The cabinets of a box-screwing machine have upright posts of square steel tube, 40 x 40 x 2 mm, with a 2 mm inside corner radius. The cabinet tops are screwed down onto the open upper ends of these posts.

- Close the post's end and give one M8 screw a hold on the tube's axis.
- Two tops are used: 10 mm thick with M8 x 20 screws, and 3 mm thick with M8 x 12 screws.
- Sit flush with the post's end, so that the top lies on the tube.
- Become a permanent part of the welded steel frame, which is painted afterwards.
- 240 are needed a year.

The screws reach 20 - 10 = 10 mm and 12 - 3 = 9 mm below the tops. A 10 mm plate takes both and gives the M8 thread up to eight turns, so one plug serves every post.

The tube is 36 mm wide inside. A plug 35.9 mm square would leave almost no gap to bridge with the weld, but would drop only into a tube of exact size. The plug's corners have a 4 mm radius, larger than the tube's 2 mm, so they can't catch in the corners.

Ordinary welded tube can be 0.5 mm under size outside and 0.2 mm over in each wall. Its inside is then 40 - 0.5 - 2 x 2.2 = 35.1 mm, 0.8 mm too narrow for such a plug, and the tube's own weld seam stands up inside as well. The plug is therefore 35 mm square, with its tolerance downward only, and the seam is filed off over the top 10 mm of each post. In a tube of nominal size that leaves 0.5 mm on each side, which a MIG weld bridges; the plug is centred before it is tacked.

S235 welds readily to the posts. The weld is laid from above, and its bead is ground flush so that the top lies on the tube. The outline and the hole are laser-cut from plate in one go, and the hole is then tapped M8 right through.

The model, in CadQuery:

```python
"""Post plug."""

import cadquery as cq

TUBE = 40
TUBE_WALL = 2
TUBE_R = 4
PLUG_T, PLUG_PLAY = 10, 1  # tapped plugs in the posts, and their play in a nominal tube, so that they also enter a narrow one

side = TUBE - 2 * TUBE_WALL - PLUG_PLAY
plug = (
    cq.Workplane("XY")
    .rect(side, side)
    .extrude(PLUG_T)
    .edges("|Z")
    .fillet(TUBE_R)
    .faces(">Z")
    .workplane(origin=(0, 0, PLUG_T))
    .hole(8)
)

result = plug
```
